Closes a motor pod from below at the end of a drone's arm. Datum: motor axis at the arm tube's height; x outward, z up, mm.

- Upper pod: joint at z −8.5, radius 34.5, with a nose to radius 45 within y ±21 and a neck that narrows from y ±31 at x −14 to ±18.5 at x −39; at x −33 the joint steps up to the tube's centre plane; M3 threads at (5, ±28.5).
- Arm tube: 28 across, 25 inside, ends at x −35; the two pod halves grip it back to x −85, with M3 threads above at (−67/−79, ±18.5).
- Speed controller, potted, on the floor: x −20 to 27, y ±19, with a cut-out 9 wide from x −20 to 0 for the hose, M3 at (15, ±13). It handles 600 W and sheds its heat here.
- Nozzle mount below: 38 across, seat z −16.5, M3 at (−5, ±13.6); a 6 mm hose from the arm tube passes its centre.
- Nose lamp: board 24 wide at x 35, down to z −13; lens stem 24 wide.
- Rotor thrust: 78 N up, on the motor axis.
- Air 40 °C, pesticide.
- 4,000 a year.

Heat, clamping and a crowd of screw points call for one metal part, and 4,000 a year pay for a die: aluminium A380, die-cast with its fins and powder-coated against the pesticide.

The floor is 2.5 mm thick. Twelve fins, 5.5 mm high at a pitch of 5 mm, stand below it in the rotor's air. Their 3° of draft lets them leave the die. Pads 8 mm deep, as low as the fins, give the controller's and the nozzle's M3 screws enough thread.

Toward the arm the floor becomes the lower half of a clamp with a 2.5 mm wall, ribs and ears. It stops 0.4 mm below the tube's centre plane, so the screws squeeze the tube and not the joint. Thrust presses this half against the tube's end with 78 x 85 / 50 = 133 N.

A slot, 8.4 mm wide at its narrowest, lets the hose down to the nozzle. It is open to the gaps between the fins, and the tube's bore cuts a slit of 1.2 x 12 mm through the floor at x −32, so spray can get into the pod. Both stay open: the pod's joint has no gasket, so spray would get in without them, and they let it drain. What lies inside has to bear the wet instead. The controller is potted, and the plug of the arm's lead has a sealing sleeve. The motor's plug lies 0.4 mm from the controller, too close for a sleeve, so its designer is asked to pot its back round the leads and to have its contacts packed with silicone grease, afresh each time it is unplugged. The lamp board's designer is asked for 0.05 mm of clear polyurethane lacquer on both faces, once the lead is soldered on. The nose has a pocket for the lamp board and a notch for the lens.

The model, in build123d:

```python
"""Pod floor. Closes the pod, cools the speed controller and is the clamp's lower half."""

import math
from collections import namedtuple
from build123d import *

TUBE_OD = 28
TUBE_ID = 25
TUBE_END = -35
CAST_DRAFT = 2
SHUT_DRAFT = 3.5  # on the edges of openings, where the halves of a mould shut on each other
M3_CLEAR = 3.4
POD_R = 34.5
POD_SEAM = -8.5
POD_PLATE = 2.5
POD_BOTTOM = -16.5
NOSE_R = 45
NOSE_HALF_WIDTH = 21
LENS_STEM = 12
NECK_X, NECK_HALF_WIDTH, SLEEVE_END, SLEEVE_R, SPLIT_GAP = (-39, -33), 21, -85, 16.5, 0.4
EAR_SCREWS, EAR_HEIGHT = [(x, y) for x in (-67, -79) for y in (-18.5, 18.5)], 7
FIN_PITCH = 5
FINS = 12
FLOOR_SCREWS = [(5, -28.5), (5, 28.5)]
ESC_SCREWS = [(15, -13), (15, 13)]
STALK_X = -5
STALK_SCREW_Y = 13.6
Bore = namedtuple("Bore", "at along d depth tap tap_depth ream", defaults=(0, 0, 0))
DOWN = (0, 0, -1)
SUB, COMMON = Mode.SUBTRACT, Mode.INTERSECT
SIDE_VIEW = Plane.XZ  # sketches in x, z; its normal is -y


def tan(degrees):
    return math.tan(math.radians(degrees))


def both_sides(half):
    """A whole outline from its left half."""
    return [*half, *[(x, -y) for x, y in reversed(half)]]


def rectangle(x0, x1, y0, y1):
    return [(x0, y0), (x1, y0), (x1, y1), (x0, y1)]


def outline(points, r=0, inset=0):
    """A polygon with round corners, drawn in by inset."""
    area = sum(a[0] * b[1] - b[0] * a[1] for a, b in zip(points, points[1:] + points[:1]))
    with BuildSketch() as sketch:
        Polygon(*(points if area > 0 else points[::-1]), align=None)
        if inset:
            offset(amount=-inset, kind=Kind.INTERSECTION)
        if r:
            fillet(sketch.vertices(), r)
    return sketch.sketch


def prism(shape, z0, z1, draft=0, mode=Mode.ADD, plane=Plane.XY):
    """Extrudes a sketch or a list of corners from z0 to z1; with draft it narrows toward z1."""
    face = (outline(shape) if isinstance(shape, list) else shape).face()
    if z1 < z0:
        face = -face
    return extrude(plane.offset(z0) * face, abs(z1 - z0), taper=draft, mode=mode)


def block(x0, x1, y0, y1, z0, z1, draft=0, mode=Mode.ADD):
    return prism(rectangle(x0, x1, y0, y1), z0, z1, draft, mode)


def lathe(profile, at=(0, 0), mode=Mode.ADD, plane=Plane.XY):
    """Revolves (radius, height) corners about the plane's normal."""
    place = plane.location * Pos(*at)
    return revolve(place * (Plane.XZ * outline(profile)), Axis.Z.located(place), mode=mode)


def rod(d, z0, z1, at=(0, 0), draft=0, mode=Mode.ADD, plane=Plane.XY):
    """A round boss or hole from z0 to z1; with draft it narrows toward z1."""
    return lathe([(0, z0), (d / 2, z0), (d / 2 - abs(z1 - z0) * tan(draft), z1), (0, z1)], at, mode, plane)


def drill(holes):
    for hole in holes:
        r, point = (hole.ream or hole.d) / 2, hole.d / 2 / tan(59)
        thread = [(hole.tap / 2, 0), (hole.tap / 2, hole.tap_depth), (r, hole.tap_depth)] if hole.tap else [(r, 0)]
        lathe([(0, 0), *thread, (r, hole.depth - point), (0, hole.depth)], mode=SUB, plane=Plane(hole.at, z_dir=hole.along))


def tapped(at, along, depth, size=3):
    """A metric hole with so much thread, drilled three pitches deeper."""
    pitch = {3: 0.5, 4: 0.7, 5: 0.8}[size]
    return Bore(at, along, size - pitch, depth + 3 * pitch + 0.3 * size, size, depth)


def facet(point, normal, inset=0):
    """Cuts away what lies outside a plane."""
    split(bisect_by=Plane(point, z_dir=normal).offset(-inset), keep=Keep.BOTTOM)


NECK_PLAN = [(-14, 31), (NECK_X[0], NECK_HALF_WIDTH - 2.5)]


def sleeve_half(side):
    """Half of the clamp on the arm's end, with its ribs and ears."""
    with BuildPart() as sleeve:
        rod(2 * SLEEVE_R, SLEEVE_END, NECK_X[0] + 3, plane=Plane.YZ)
        block(SLEEVE_END, NECK_X[0] + 4, -25, 25, side * SPLIT_GAP, side * 20, CAST_DRAFT, COMMON)
        rib = block(-1.1, 1.1, -18.5, 18.5, side * SPLIT_GAP, side * 9, CAST_DRAFT, Mode.PRIVATE)
        with Locations((-51, 0)), GridLocations(4, 0, 5, 1):
            add(rib)
        if side > 0:
            shoulder_rib = block(-1.1, 1.1, -14.5, 14.5, SPLIT_GAP, 14.5, CAST_DRAFT, Mode.PRIVATE)
            with Locations((-69, 0)), GridLocations(4, 0, 8, 1):
                add(shoulder_rib)
        prism(outline(rectangle(SLEEVE_END + 1.5, -62.5, -22.5, 22.5), 3.5), side * SPLIT_GAP, side * EAR_HEIGHT, CAST_DRAFT)
    return sleeve.part


def tube_seat():
    return lathe([(0, SLEEVE_END - 1), (TUBE_OD / 2 + 1.5, SLEEVE_END - 1), (TUBE_OD / 2, SLEEVE_END + 0.5), (TUBE_OD / 2, TUBE_END - 0.2),
                  (TUBE_ID / 2, TUBE_END + 0.2), (TUBE_ID / 2, NECK_X[1] + 1.5), (0, NECK_X[1] + 1.5)], mode=SUB, plane=Plane.YZ)


def lens_notch():
    return block(40.3, 70, -LENS_STEM - 0.6, LENS_STEM + 0.6, POD_SEAM, POD_BOTTOM, SHUT_DRAFT, SUB)


POD_UNDER = POD_SEAM - POD_PLATE
STALK_SCREWS = [(STALK_X, y) for y in (-STALK_SCREW_Y, STALK_SCREW_Y)]
FLOOR_HOLES = [Bore((*at, -SPLIT_GAP), DOWN, M3_CLEAR, 9) for at in EAR_SCREWS] + [Bore((*at, POD_SEAM), DOWN, M3_CLEAR, 5) for at in FLOOR_SCREWS] + [
    tapped((*at, POD_SEAM), DOWN, 9) for at in ESC_SCREWS + STALK_SCREWS]
drilled = True

with BuildPart() as floor:
    lathe([(0, POD_SEAM), (NOSE_R, POD_SEAM), (NOSE_R - 0.3, POD_BOTTOM), (0, POD_BOTTOM)])
    block(31, 50, -NOSE_HALF_WIDTH, NOSE_HALF_WIDTH, POD_SEAM, POD_BOTTOM, CAST_DRAFT, COMMON)
    rod(2 * POD_R, POD_SEAM, POD_UNDER, draft=CAST_DRAFT)
    prism(both_sides(NECK_PLAN), POD_SEAM, POD_UNDER, CAST_DRAFT)
    block(20, 33, -NOSE_HALF_WIDTH + 0.2, NOSE_HALF_WIDTH - 0.2, POD_SEAM, POD_UNDER, CAST_DRAFT)
    facet((NECK_X[1] + 0.1, 0, 0), (-1, 0, 0))
    fins = []
    for k in range(FINS):
        x = FIN_PITCH * (k - (FINS - 1) / 2)
        y = min(math.sqrt(POD_R ** 2 - (abs(x) + 1.1) ** 2) - 0.3, 24 if abs(x - FLOOR_SCREWS[0][0]) < FIN_PITCH else POD_R)
        fins.append(block(x - 1.1, x + 1.1, -y, y, POD_UNDER + 0.1, POD_BOTTOM, 3, Mode.PRIVATE))
    add(fins)
    for x, y in ESC_SCREWS + STALK_SCREWS:
        block(x - 3, x + 3, y - 3.5, y + 3.5, POD_UNDER + 0.1, POD_BOTTOM, 3)
    with BuildPart():
        prism(both_sides([(NECK_X[1] + 2, NECK_HALF_WIDTH + 1.2), NECK_PLAN[1]]), -SPLIT_GAP, POD_BOTTOM, 1.5)
        prism([(NECK_X[1] - 0.1, 0), (NECK_X[1] + 0.3, POD_SEAM), (NECK_X[1] + 5, POD_SEAM), (NECK_X[1] + 5, 0)], -30, 30, mode=SUB,
              plane=SIDE_VIEW)
        block(NECK_X[1] + 0.3, NECK_X[1] + 5, -30, 30, POD_UNDER, POD_BOTTOM - 1, -3, SUB)
    add(sleeve_half(-1))
    tube_seat()
    block(-24.8, -0.2, -4.6, 4.6, POD_BOTTOM, POD_SEAM, 3, SUB)  # way for the hose
    block(33, 41.5, -14.5, 14.5, POD_SEAM, POD_BOTTOM + 2, 3, SUB)  # room for the lamp
    lens_notch()
    if drilled:
        drill(FLOOR_HOLES)

result = floor.part
```
